Two of these, with a pair of levers below, form the parallelogram that keeps a pallet truck's body upright while its forks rise. Each joins two 20 mm pins 200 mm apart, swings 17.5° either side of level, pushes or pulls with up to 2 kN, and has 24 mm of width between the lug at one end and the boss at the other for itself, its bearings and side play. Two inductive switches face its side and must switch as its edge crosses their centres at the ends of the stroke: from the front pin, one lies 170 mm back and 74 mm down, the other 146 mm back and 67 mm up; greasing is not possible here, and 400 are needed a year.

The switches settle the width. At either end of the swing their centres lie 20 mm from the line between the pins, so the link is a straight bar 40 mm wide with round ends.

Strength is no issue. Beside a bearing the section is (40 − 23) × 15 = 255 mm², and 2 kN gives 8 MPa. The 15 mm thickness suits a flanged dry bush with 15 mm of body, which runs at 2000/(20 × 15) = 7 MPa without grease. It leaves 9 mm of the 24 for flanges, shims and play.

The link is laser cut from S355. Both 23 mm bush seats are reamed in one jig, because their spacing has to match the levers below. A 0.5 mm chamfer leads the bushes in, and the seats are masked when the link is coated.

CAD program (CadQuery, mm):

```python
"""Upper link."""

import cadquery as cq

LEAD_IN = 0.5
BUSH = {20: (23, 30), 25: (28, 35), 35: (39, 47)}  # ISO 3547 bushes by their bore: outside and flange
LEVER_L = 200
LINK_T = 15
LINK_W = 40


link = (
    cq.Workplane("XY")
    .center(LEVER_L / 2, 0)
    .slot2D(LEVER_L + LINK_W, LINK_W)
    .pushPoints([(-LEVER_L / 2, 0), (LEVER_L / 2, 0)])
    .circle(BUSH[20][0] / 2)
    .extrude(LINK_T)
)
link = link.edges(cq.selectors.RadiusNthSelector(0)).chamfer(LEAD_IN)

result = link
```
